Ten a year of the link between a small swing drive and the mouth of a fruit hose.

Put the swing axis at zero, with x toward the mouth. The drive offers a 25 mm flange with four M3 screws on a 14 mm circle, at 45° to x. The mouth is a flat ring under your part; its opening, 86 mm, is centred at x=175. Fruit falls through it from above, so nothing may cover it. The ring's own plate starts at x=108 and has 3.4 mm holes at x=123 and 151, 50 mm either side of the axis. We'd like to shift the ring nearer or farther in small steps during trials.

Hose and fruit weigh on the mouth with up to 20 N, square to the plate. The whole thing swings through 130° close under a bearing, so keep it thin and light.

Thin, flat and light means sheet: 5052 aluminium, 2.5 mm, laser-cut, tumbled and powder-coated. There is no bend in it.

The outline is a fork. Behind, it is a broad plate under the drive's flange. From x=72 it splits into two prongs that end at x=157. From x=107 on there are at least 76 mm between them, and the 86 mm opening stays clear.

Where the plate leaves the flange it is 85 mm wide, but the flange holds only 25 mm of that. Twenty newtons at 162 mm make 3.2 N m. Spread evenly over the whole width that would be 37 MPa; reckoned safely, on 25 mm alone, it is about 125 MPa. 5052-H32 yields at about 190 MPa, so the plate holds. The prongs are weakest near x=97, where they are about 16 mm wide each and see 46 MPa. The notch's corners have a 35 mm radius, which keeps the stress from gathering at the root of the prongs.

Each prong has six 3.4 mm holes, 7 mm apart. Two are used, and another pair sets the mouth 7 mm nearer. Other steps need new holes in the ring, and none may bring it more than 7 mm nearer, or the prongs' tips cover the opening.

CAD program (build123d, mm):

```python
"""Swing arm."""

import math
from functools import cache
from build123d import *

HORN_R = 7
SWING_T = 2.5
SWING_HOLES = [(x, s * 50) for s in (-1, 1) for x in range(116, 152, 7)]
CLEAR = {2.5: 2.9, 3: 3.4, 4: 4.5, 5: 5.5, 6: 6.6, 8: 9, 10: 11}
CUT = Mode.SUBTRACT


def spots(points, z=0):
    return [Pos(x, y, z) for x, y in points]


def circle(r, count, z=0, start=0):
    return [Rot(0, 0, start + 360 * k / count) * Pos(r, 0, z) for k in range(count)]


def outline(corners, plane=Plane.XY):
    """A sketch through corners (u, v). A third number rounds that corner, or chamfers it if negative."""
    points, ends, edges = [Vector(c[0], c[1]) for c in corners], [], []
    for k, corner in enumerate(corners):
        p, size = points[k], corner[2] if len(corner) > 2 else 0
        back, ahead = (points[k - 1] - p).normalized(), (points[(k + 1) % len(points)] - p).normalized()
        half = math.radians(back.get_angle(ahead)) / 2
        leg = size / math.tan(half) if size > 0 else -size
        crown = p + (back + ahead).normalized() * (size / math.sin(half) - size) if size > 0 else None
        ends.append((p + back * leg, crown, p + ahead * leg))
    for k, (start, crown, end) in enumerate(ends):
        if (start - ends[k - 1][2]).length > 1e-6:
            edges.append(Edge.make_line(ends[k - 1][2], start))
        if (end - start).length > 1e-6:
            edges.append(Edge.make_line(start, end) if crown is None else Edge.make_three_point_arc(start, crown, end))
    return Face(Wire(edges)).moved(plane.location)


def sink_profile(places, profile):
    """Cuts a hole of this profile (diameter, depth) down from each place."""
    corners = [(0, -profile[0][1]), *[(d / 2, -z) for d, z in profile]] + [(0, -profile[-1][1])] * (profile[-1][0] > 0)
    with Locations(*places):
        add(Solid.revolve(outline(corners, Plane.XZ), 360, Axis.Z), mode=CUT)


def drill(places, d, depth, blind=False):
    sink_profile(places, [(d, 0), (d, depth)] + [(0, depth + 0.3 * d)] * blind)


@cache
def make_swing_arm():
    half = [(-42, 36, 35), (157, 60, 4), (157, 41, 3), (72, 36, 35)]
    with BuildPart() as arm:
        extrude(outline([(x, -y, r) for x, y, r in half] + half[::-1]), SWING_T, dir=(0, 0, 1))
        drill(circle(HORN_R, 4, SWING_T, 45), CLEAR[3], SWING_T)
        drill(spots(SWING_HOLES, SWING_T), CLEAR[3], SWING_T)
    return arm.part


result = make_swing_arm()
```
